- One side plate of a suspension arm that carries a two-wheel bogie. A matching plate stands opposite.
- From the main pivot, x forward and z up:
  - main pivot (0, 0): plain bush, 25 mm outside, with a 30 mm flange
  - bogie pin (−117.5, −63): 22 mm end with M5 threads 7 mm above and below centre
  - damper pin (−79.5, 43): 12 mm end with a central M5 thread
  - loose peg that limits the bogie (−97.2, −52.1): 10 mm
- The arm turns 12° up and 7.5° down, and a fixed 14 mm frame pin must stop it. That pin is at (−46, 0), or at (46, 0) when the plate is turned round to serve a forward arm.
- Load: 2.1 kN upward at the bogie pin, shared by both plates, with the arm on its stop.
- Outdoors, mud; 200 a year.

Three pins and a stop in one plane suit a flat plate: 6 mm 6061-T6, laser-cut, with the bush and pin seats milled afterwards so that their positions are true.

The pins sit in blind seats on the inner face, 3 mm deep for bogie and damper. The seats carry the shear, and the M5 screws only hold the plate on. The peg's seat is 4.3 mm deep and needs no screw, since the opposite plate traps it.

Curved slots at 46 mm radius, 14.4 mm wide, give the travel and end on the frame pin. There is one on each side of the pivot, so the same plate works facing either way. On the stop, each plate presses the pin with 1.05 × 128 / 46 = 2.9 kN, or 35 MPa over 14 × 6 mm.

The web towards the bogie is about 46 mm deep across its straight 10 mm slot. Bending there is 1.05 kN × 60 mm / 2,090 mm³ = 30 MPa.

The part in CadQuery (millimetres):

```python
"""Cross arm. The stop pin runs in the near slot of a rear arm, and in the tail's slot of a front arm.
The plate is drawn flat from the main pivot: y is the brief's z, and z runs from the outer face to the inner one, where the seats open."""

import math
import cadquery as cq

CLEAR = {3: 3.4, 4: 4.5, 5: 5.5, 6: 6.6, 8: 9, 10: 11, 12: 13}
PLAY = 0.2  # on each side of the stop pin in its slot


def polar(centre, radius, angle):
    return centre[0] + radius * math.cos(math.radians(angle)), centre[1] + radius * math.sin(math.radians(angle))


def bearing_of(a, b):
    return math.degrees(math.atan2(b[1] - a[1], b[0] - a[0]))


BOGIE = (-117.5, -63)  # from the middle pivot, for the rear arm
PIN_D = 22
PIN_SEAT = 3
BUSH_D = 25
DAMPER = 159
EYE_BORE = 12
ARM_PLATE = 6
EAR = 12
CROSS_LEVER, CROSS_HALF, CROSS_HUB, CROSS_WEB = (-DAMPER / 2, 43), 18, 22, 68
CROSS_SLOT = (64, 94, 10)  # from, to, width
STOP_R = 46
CROSS_RANGE, STOP_D, CROSS_TAIL = (-7.5, 12), 14, 14
BOGIE_SCREWS = [(0, 7), (0, -7)]
PEG_R = 23
PEG_D = 10
PEG_SEAT = 4.3
PEG_ANGLE = bearing_of(BOGIE, (0, 0))


def tangent(a, b):
    """The outward normal's angle, and both ends, of the line that runs anticlockwise from circle a to circle b (x, y, radius)."""
    normal = bearing_of(a, b) - math.degrees(math.acos((a[2] - b[2]) / math.dist(a[:2], b[:2])))
    return normal, polar(a, a[2], normal), polar(b, b[2], normal)


def band(circles):
    """The outline of a band that is laid anticlockwise round circles; a negative radius is a hollow, and 0 a corner."""
    runs = [tangent(a, b) for a, b in zip(circles, circles[1:] + circles[:1])]
    outline = cq.Workplane("XY").moveTo(*runs[-1][2])
    for circle, before, after in zip(circles, runs[-1:] + runs, runs):
        if circle[2]:
            sweep = (after[0] - before[0]) % 360 - 360 * (circle[2] < 0)
            outline = outline.threePointArc(polar(circle, circle[2], before[0] + sweep / 2), after[1])
        outline = outline.lineTo(*after[2])
    return outline.close()


def arc_slot(radius, start, end, width):
    """A round-ended slot along an arc about the main pivot, as deep as the plate is thick."""
    inner, outer = radius - width / 2, radius + width / 2
    middle = (start + end) / 2
    return (
        cq.Workplane("XY")
        .moveTo(*polar((0, 0), outer, start))
        .threePointArc(polar((0, 0), outer, middle), polar((0, 0), outer, end))
        .threePointArc(polar(polar((0, 0), radius, end), width / 2, end + 90), polar((0, 0), inner, end))
        .threePointArc(polar((0, 0), inner, middle), polar((0, 0), inner, start))
        .threePointArc(polar(polar((0, 0), radius, start), width / 2, start - 90), polar((0, 0), outer, start))
        .close()
        .extrude(ARM_PLATE)
    )


PEG = polar(BOGIE, PEG_R, PEG_ANGLE)
BOGIE_PIN_SCREWS = [(BOGIE[0] + x, BOGIE[1] + y) for x, y in BOGIE_SCREWS]
ARM_SEATS = [(PEG, PEG_D, PEG_SEAT), (BOGIE, PIN_D, PIN_SEAT), (CROSS_LEVER, EYE_BORE, PIN_SEAT)]

arm = bearing_of((0, 0), BOGIE)
plate = band([(0, 0, CROSS_HUB), (*CROSS_LEVER, EAR + 1), (*polar((0, 0), CROSS_WEB + 12, 180), -12), (*BOGIE, CROSS_HALF)]).extrude(ARM_PLATE)
tail = band([(0, 0, CROSS_HUB), *[(*polar((0, 0), STOP_R, end), CROSS_TAIL) for end in CROSS_RANGE]]).extrude(ARM_PLATE)

part = (
    plate.union(tail)
    .pushPoints([polar((0, 0), sum(CROSS_SLOT[:2]) / 2, arm)])
    .slot2D(CROSS_SLOT[1] - CROSS_SLOT[0] + CROSS_SLOT[2], CROSS_SLOT[2], arm)
    .cutThruAll()
    .pushPoints([(0, 0)])
    .circle(BUSH_D / 2)
    .cutThruAll()
    .pushPoints([*BOGIE_PIN_SCREWS, CROSS_LEVER])
    .circle(CLEAR[5] / 2)
    .cutThruAll()
)
for middle in (0, 180):
    part = part.cut(arc_slot(STOP_R, middle + CROSS_RANGE[0], middle + CROSS_RANGE[1], STOP_D + 2 * PLAY))
for centre, d, depth in ARM_SEATS:
    part = part.cut(cq.Workplane("XY", origin=(*centre, ARM_PLATE)).circle(d / 2).extrude(-depth))

result = part
```
